Needed: 5 wheels a year for the middle chain stage of a powered ankle. The wheel must turn eight times slower than a 7-tooth pinion.

The chain is 15H: pitch 4.7625 mm, bushes 2.48 mm, 3.18 mm between plates, plates 4.3 mm high. The wheel is pressed on a 12.03 mm hexagon. From the shaft's collar, 14.8 mm in diameter, the chain's middle lies at 5.4 mm and a ball bearing 10 × 26 × 8 begins at 8.2 mm. The wheel locates the bearing and may touch only its inner ring. Wheel and chain together have 45.5 mm of radius.

At peak the shaft delivers 29 N m. The chain is greased and gets replaced when worn; the wheel should outlast it. Keep it light, as it hangs on somebody's leg.

Eight times seven gives 56 teeth and a pitch radius of 42.5 mm. With the chain's plates that makes 44.6 mm, inside the 45.5 mm allowed. The chain pulls 29.2 / 0.0425 = 0.69 kN.

I choose 42CrMo4 with hardened teeth, so that the cheaper chain wears first. The blank is turned, the teeth and windows are milled, and the hexagon is broached at 12.00 mm for the press fit.

The toothed disc is 2 mm thick, which leaves the chain 1.18 mm of side room. Six windows lighten it and leave spokes 5 mm wide and 16 mm long. Taken as cantilevers, they bear 131 N each at the rim: 2.1 N m on 8.3 mm³, or 250 MPa. Three small holes near the hub hold the wheel while its teeth are cut.

The hub is 20 mm across on the collar's side. Toward the bearing it steps down to 15.2 mm, to press on the inner ring alone.

CAD program (CadQuery, mm):

```python
"""Ankle chain wheel. Its axis is z; the shaft's collar ends at z = -23.2, and the bearing lies toward +z."""

import math
import cadquery as cq


def polar(r, degrees):
    return (r * math.cos(math.radians(degrees)), r * math.sin(math.radians(degrees)))


def pitch_radius(chain, teeth):
    return chain["pitch"] / 2 / math.sin(math.pi / teeth)


WELL_Z = -7  # far face of the ball bearing
FIRST_CHAIN = dict(pitch=4.7625, bush=2.48, tooth=2, z=-17.8)  # 15H, the heavy series of size 15
ANKLE_TEETH = 56
WHEEL_HEX = 12
LARGE_ECCENTRIC = dict(depth=8)  # 6000


def turned(profile):
    """A profile of (radius, z) revolved about the z axis."""
    return cq.Workplane("XZ").polyline(profile).close().revolve(360, (0, 0, 0), (0, 1, 0))


def windows(inner, outer, spokes, width, radius, z0, z1):
    """The openings between the spokes of a wheel."""
    return (
        cq.Workplane("XY", origin=(0, 0, z0))
        .circle(outer)
        .circle(inner)
        .extrude(z1 - z0)
        .polarArray(outer, 0, 360, spokes)
        .rect(outer, width)
        .cutBlind(z1 - z0)
        .edges("|Z")
        .fillet(radius)
    )


WINDOW_CORNER = 3.3
WHEEL_HUB, WHEEL_SHOULDER, WHEEL_DISC, WHEEL_PILOT, WHEEL_LEAD_IN = 20, 15.2, 21, 11.5, 0.6
WHEEL_HUB_Z = (-23.2, WELL_Z - LARGE_ECCENTRIC["depth"])  # between the shaft's collar and its bearing
WHEEL_SCREWS, WHEEL_HOLE = [polar(15.5, a) for a in range(30, 360, 120)], 5.5  # they hold the wheel while its teeth are cut
WHEEL_Z = (FIRST_CHAIN["z"] - FIRST_CHAIN["tooth"] / 2, FIRST_CHAIN["z"] + FIRST_CHAIN["tooth"] / 2)
TAPER = 0.35  # the teeth narrow toward their tips


def tip_radius(chain, teeth):
    return round(pitch_radius(chain, teeth) * math.cos(math.pi / teeth) + 0.33 * chain["pitch"], 1)


def tooth_form(chain, teeth, z0, z1):
    """Seats for the bushes, the first on the x axis, and flanks struck from the neighbouring seats."""
    seat_r = 0.505 * chain["bush"] + 0.06
    flank = chain["pitch"] - seat_r
    pins = [cq.Vector(*polar(pitch_radius(chain, teeth), 360 * k / teeth)) for k in range(teeth)]

    def flank_middle(start, end, centre):
        return centre + ((start + end) * 0.5 - centre).normalized() * flank

    first = pins[0] + (pins[-1] - pins[0]).normalized() * seat_r
    form = cq.Workplane("XY", origin=(0, 0, z0)).moveTo(first.x, first.y)
    for pin, after in zip(pins, pins[1:] + pins[:1]):
        along, out = (after - pin).normalized(), (after + pin).normalized()
        tip = (pin + after) * 0.5 + out * math.sqrt(flank**2 - (chain["pitch"] / 2) ** 2)
        root, next_root = pin + along * seat_r, after - along * seat_r
        form = (
            form.threePointArc(pin - pin.normalized() * seat_r, root)
            .threePointArc(flank_middle(root, tip, after), tip)
            .threePointArc(flank_middle(tip, next_root, pin), next_root)
        )
    return form.close().extrude(z1 - z0)


def tooth_row(r, z0, z1):
    return [(r - 1.4, z0), (r, z0 + TAPER), (r, z1 - TAPER), (r - 1.4, z1)]


def chain_wheel_profile(teeth):
    hub, shoulder = WHEEL_HUB / 2, WHEEL_SHOULDER / 2
    return [
        (hub, WHEEL_HUB_Z[0]),
        (hub, WHEEL_Z[0]),
        *tooth_row(tip_radius(FIRST_CHAIN, teeth), *WHEEL_Z),
        (shoulder, WHEEL_Z[1]),
        (shoulder, WHEEL_HUB_Z[1]),
    ]


teeth = ANKLE_TEETH

wheel = turned([(0, WHEEL_HUB_Z[0]), *chain_wheel_profile(teeth), (0, WHEEL_HUB_Z[1])])
wheel = wheel.intersect(tooth_form(FIRST_CHAIN, teeth, *WHEEL_HUB_Z))
wheel = wheel.cut(windows(WHEEL_DISC, round(pitch_radius(FIRST_CHAIN, teeth) - 5), 6, 5, WINDOW_CORNER, *WHEEL_Z))

screw_holes = (
    cq.Workplane("XY", origin=(0, 0, WHEEL_Z[0]))
    .pushPoints(WHEEL_SCREWS)
    .circle(WHEEL_HOLE / 2)
    .extrude(WHEEL_Z[1] - WHEEL_Z[0])
)
wheel = wheel.cut(screw_holes)

hexagon = (
    cq.Workplane("XY", origin=(0, 0, WHEEL_HUB_Z[0]))
    .polygon(6, WHEEL_HEX / math.cos(math.pi / 6))
    .extrude(WHEEL_HUB_Z[1] - WHEEL_HUB_Z[0])
)
wheel = wheel.cut(hexagon)

# A bore with a lead-in at its mouth.
floor, mouth = WHEEL_HUB_Z
pilot = turned([
    (0, mouth),
    (WHEEL_PILOT / 2 + WHEEL_LEAD_IN, mouth),
    (WHEEL_PILOT / 2, mouth - WHEEL_LEAD_IN),
    (WHEEL_PILOT / 2, floor),
    (0, floor),
])
wheel = wheel.cut(pilot)

result = wheel
```
